Purpose: to aim a laser distance sensor at the floor ahead of a lobby robot, so that it sees stairs in time. Each robot has four, 200 a year in all.

The sensor looks down out of the roof of a slot round the robot's moulded nylon skirt. The roof is 3 mm thick and rises outward at 4 degrees, as a cone about the slot's upright axis. A 17 mm hole goes through it along the line of sight, 38 degrees below level, and meets the roof's lower face at radius 225 mm, 194 mm above the floor. Nothing may stand out into the slot, and no screws may show there.

The sensor has a 16 mm rubber collar with a 20 × 2 mm flange; 6 mm of collar lies ahead of the flange. It must come out backwards for replacement, with its flange 22 mm up the line from the hole's mouth. Inside, the skirt's outer wall stands at radius 243 mm.

One degree of error moves the spot on the floor by about 9 mm, so the hole itself should do the aiming. I give the holder a 16.6 mm spigot that fills the slanted hole and ends flush with the slot's roof. That leaves 0.2 mm all round for adhesive, and no screws show. The pad on the roof holds the dip, but sideways this gap lets the line of sight swing by up to 1.8 degrees, or 10 mm on the floor. The spigot must therefore be centred in the hole until the adhesive has set.

Round the spigot a 30 × 34 mm pad follows the roof's cone and gives the bond its area. Its top is level, so it thins from 4.3 mm at the inner end to 1.9 mm at the outer. It ends about 4 mm short of the skirt's outer wall. A 21 mm barrel runs back along the line of sight to the flange's seat. Its mouth is 15.5 mm across and 6.5 mm deep, so the 16 mm rubber collar presses in from behind and pulls out again. Ahead of it a 13 mm bore leaves the beam free.

A slanted barrel on a conical pad would need an awkward mould with slides. Laser-sintered PA12 makes it in one piece without tooling, and takes adhesive well.

CAD program (build123d, mm):

```python
"""Floor sensor holder. Bonded on the inside of the slot's roof. Its spigot fills the hole, and aims it.

z = 0 is the floor, the slot's axis stands at x = 0, y = -5, and the robot faces -y."""

import math
from build123d import *

WALL = 3.0
BOND = 0.1
LEDGE_BOND = 0.2
SLOT_FLOOR, SLOT_ROOF, SLOT_END, SLOT_CORNER, SLOT_Y = 153.0, 196.0, -72.0, 3.5, -5.0
SLOT_MIDDLE, SLOT_LIP_R, SLOT_DRAFT = (SLOT_FLOOR + SLOT_ROOF) / 2, 250.0, 4.0
SLOT_BACK_R = 194.0
PORT_R = 225.0
PORT_DIP = 38.0
PORT_D = 17.0
PORT_BORE = 13.0
HOLDER_D, HOLDER_L, HOLDER_PAD, HOLDER_PAD_R, HOLDER_PAD_T = 21.0, 22.0, (30, 34), 222.0, 3.0
FLOOR_NOSE = 6.0
SENSOR_SEAT = 15.5
UP = (0, 0, 1)
BEHIND = (0, 1, 0)
LEFT = (1, 0, 0)


def facing_front(y, z, lean=0.0):
    return Plane((0, y, z), x_dir=(1, 0, 0), z_dir=(0, -math.cos(math.radians(lean)), math.sin(math.radians(lean))))


PORT = facing_front(SLOT_Y - PORT_R, SLOT_ROOF + (PORT_R - SLOT_LIP_R) * math.tan(math.radians(SLOT_DRAFT)), -PORT_DIP)


def lidar_groove(grow):
    """Its floor and roof are flat cones, so that the mould draws out of it."""
    slope, beyond = math.tan(math.radians(SLOT_DRAFT)), 300
    roof = [(r, (SLOT_ROOF - SLOT_FLOOR) / 2 + grow + (r - SLOT_LIP_R) * slope) for r in (beyond, SLOT_BACK_R - grow)]
    with BuildPart() as groove:
        with BuildSketch(Plane((0, SLOT_Y, SLOT_MIDDLE), x_dir=BEHIND, z_dir=LEFT)):
            Polygon(*roof, *((r, -z) for r, z in roof[::-1]), align=None)
        revolve(axis=Axis((0, SLOT_Y, 0), UP))
        split(bisect_by=Plane.XZ.offset(-SLOT_END - grow))
        fillet([edge for edge in groove.edges() if math.hypot((edge @ 0.5).X, (edge @ 0.5).Y - SLOT_Y) < beyond - 1], SLOT_CORNER + grow)
    return groove.part


with BuildPart() as spigot:
    with Locations(PORT):
        Cylinder(PORT_D / 2 - LEDGE_BOND, 2 * HOLDER_L)
    add(lidar_groove(0), mode=Mode.SUBTRACT)
with BuildPart() as holder:
    with BuildSketch(Plane((0, SLOT_Y - HOLDER_PAD_R, PORT.origin.Z))):
        RectangleRounded(*HOLDER_PAD, 6)
    extrude(amount=WALL + HOLDER_PAD_T)
    with Locations(PORT):
        Cylinder(HOLDER_D / 2, 2 * HOLDER_L)
    add(lidar_groove(WALL + BOND), mode=Mode.SUBTRACT)
    add(spigot.part)
    with Locations(PORT.offset(-HOLDER_L)):
        Hole(PORT_BORE / 2)
        Hole(SENSOR_SEAT / 2, FLOOR_NOSE + 0.5)

result = holder.part
```
